The piece links a robot's elbow joint to its forearm tube, which leaves at a right angle to the joint's axis. It carries 207 N m in hard moves and up to 349 N m when the brake slips. Wires run through it, and coolant mist surrounds it.

Origin: where the joint's axis (Z) meets the tube's axis (X).
- Joint: seats at z = 56. Spigot 87.9 mm across, 7 mm deep; twelve M4 screws on radius 50 mm, every 30° from 3°; one 4 mm radial dowel at 10.5°, 3.5 mm below the seat. The joint's flange is 108 mm across.
- Tube: 72 mm outside, 65 mm bore for 61 mm, end at x = 68.5, glued. Three M3 countersunk holes lie 12 mm from its end, on the side away from the joint and 45° to either side.
- A rubber trim ring, 2.5 mm wide with its seat at radius 34.5 mm, lies just before the tube's end.
- The upper arm sweeps past above z = 58.

1,500 a year.

A hollow bend that narrows from 112 to 72 mm can't be turned, and milling the inside is hopeless. It is cast in A356 in a metal mould with a sand core, heat treated, then machined at both ends.

The bend has a 10 mm throat, which keeps the tube close to the joint. The wall is 4.5 mm in the middle. It grows to 10 mm at the joint, where a ring 12 mm wide takes the M4 threads, and to 9 mm at the neck.

The tube slides over a spigot 60 mm long and 64.9 mm across, with 0.05 mm all round for glue. Its bore is 54 mm, so even 349 N m bends it with only about 25 MPa. Three M3 threads 12 mm from the shoulder clock the tube and lock it should the glue fail. The bore ends at x = 128.5 mm in a 1 mm chamfer, because a sharp edge there can chafe the wires as the joint turns.

The tube's end rests on a metal shoulder between radius 32.45 and 34.5 mm, so the trim ring beside it carries no load.

The part in CadQuery (millimetres):

```python
"""Elbow."""

import math
import cadquery as cq

ELBOW_OFFSET = 121.5
BOND = 0.05  # glue line
LEAD = 0.5  # lead-in chamfer
PITCH = {2: 0.4, 2.5: 0.45, 3: 0.5, 4: 0.7, 5: 0.8, 6: 1, 8: 1.25}

FACE = -65.5  # the output face
BRANCH_R = 56
# module face: pilot and screw ring
BOLT_R, BOLTS, BOLT, BOLT_DEPTH, BOLT_PHASE = 50, 12, 4, 8.5, 22.5
PILOT_R, PILOT = 44, 7
DOWEL = 4
FORE_R = 36
FORE_SEAT_R = 32.5
SPIGOT_L = 60
ELBOW_LOCK_ANGLES = (-45, 0, 45)
ELBOW_LOCK_Z = 12
ELBOW_FACE, ELBOW_END, ELBOW_THROAT, ELBOW_RING_W, ELBOW_RING_R, ELBOW_CLOCK = ELBOW_OFFSET + FACE, 66, 10, 2.5, 34.5, 10.5
ELBOW_WALLS = (10, 7, 5, 4.5, 4.5, 6, 9)  # from the joint to the tube


def polar(r, degrees):
    return r * math.cos(math.radians(degrees)), r * math.sin(math.radians(degrees))


def tap(body, places, size, depth):
    """Blind thread, drilled two pitches deeper."""
    thread = places.circle(size / 2).extrude(-depth)
    core = places.circle((size - PITCH[size]) / 2).extrude(-depth - 2 * PITCH[size])
    return body.cut(thread).cut(core)


def module_face(body):
    """Screw ring and clocking dowel of a face that takes an output flange or a spigot."""
    screws = cq.Workplane("XY", origin=(0, 0, ELBOW_FACE)).polarArray(BOLT_R, BOLT_PHASE + ELBOW_CLOCK, 360, BOLTS)
    dowel_plane = cq.Plane(
        origin=(*polar(BRANCH_R + 1, ELBOW_CLOCK), ELBOW_FACE - PILOT / 2),
        xDir=(0, 0, 1),
        normal=(*polar(1, ELBOW_CLOCK), 0),
    )
    dowel = cq.Workplane(dowel_plane).circle(DOWEL / 2).extrude(-(BRANCH_R + 2 - PILOT_R))
    return tap(body, screws, BOLT, BOLT_DEPTH).cut(dowel)


def elbow_bend(walls):
    """A quarter turn that narrows from the large joint to the forearm."""
    rings = []
    for k, wall in enumerate(walls):
        angle = 90 * k / (len(walls) - 1)
        r = FORE_R + (BRANCH_R - FORE_R) * math.cos(math.radians(angle)) ** 2
        place = (
            cq.Location((ELBOW_END, 0, FORE_R + ELBOW_THROAT))
            * cq.Location((0, 0, 0), (0, 1, 0), -angle)
            * cq.Location((-ELBOW_THROAT - r, 0, 0))
        )
        rings.append(cq.Wire.makeCircle(r - wall, cq.Vector(0, 0, 0), cq.Vector(0, 0, 1)).moved(place))
    return cq.Workplane(obj=cq.Solid.makeLoft(rings))


tip, rise = ELBOW_RING_W + SPIGOT_L, ELBOW_FACE - FORE_R - ELBOW_THROAT

flange = (
    cq.Workplane("XZ")
    .polyline([
        (PILOT_R, ELBOW_FACE - rise),
        (BRANCH_R, ELBOW_FACE - rise),
        (BRANCH_R, ELBOW_FACE),
        (PILOT_R + LEAD, ELBOW_FACE),
        (PILOT_R, ELBOW_FACE - LEAD),
    ])
    .close()
    .revolve(360, (0, 0, 0), (0, 1, 0))
)

bore = FORE_R - ELBOW_WALLS[-1]
spigot_r = FORE_SEAT_R - BOND
spigot = (
    cq.Workplane(cq.Plane(origin=(ELBOW_END, 0, 0), xDir=(0, 0, -1), normal=(0, -1, 0)))
    .polyline([
        (bore, 0),
        (ELBOW_RING_R, 0),
        (ELBOW_RING_R, ELBOW_RING_W),
        (spigot_r, ELBOW_RING_W),
        (spigot_r, tip - LEAD),
        (spigot_r - LEAD, tip),
        (bore + 1, tip),  # the bore's chamfer spares the wires
        (bore, tip - 1),
    ])
    .close()
    .revolve(360, (0, 0, 0), (0, 1, 0))
)

elbow = elbow_bend([0] * len(ELBOW_WALLS)).cut(elbow_bend(ELBOW_WALLS)).union(flange).union(spigot)
elbow = module_face(elbow)

for angle in ELBOW_LOCK_ANGLES:
    lock = (
        cq.Workplane("XY", origin=(ELBOW_END + ELBOW_RING_W + ELBOW_LOCK_Z, 0, 0))
        .transformed(rotate=(angle, 0, 0))
        .workplane(offset=-FORE_SEAT_R)
        .circle(3 / 2)
        .extrude(7)
    )
    elbow = elbow.cut(lock)

result = elbow
```
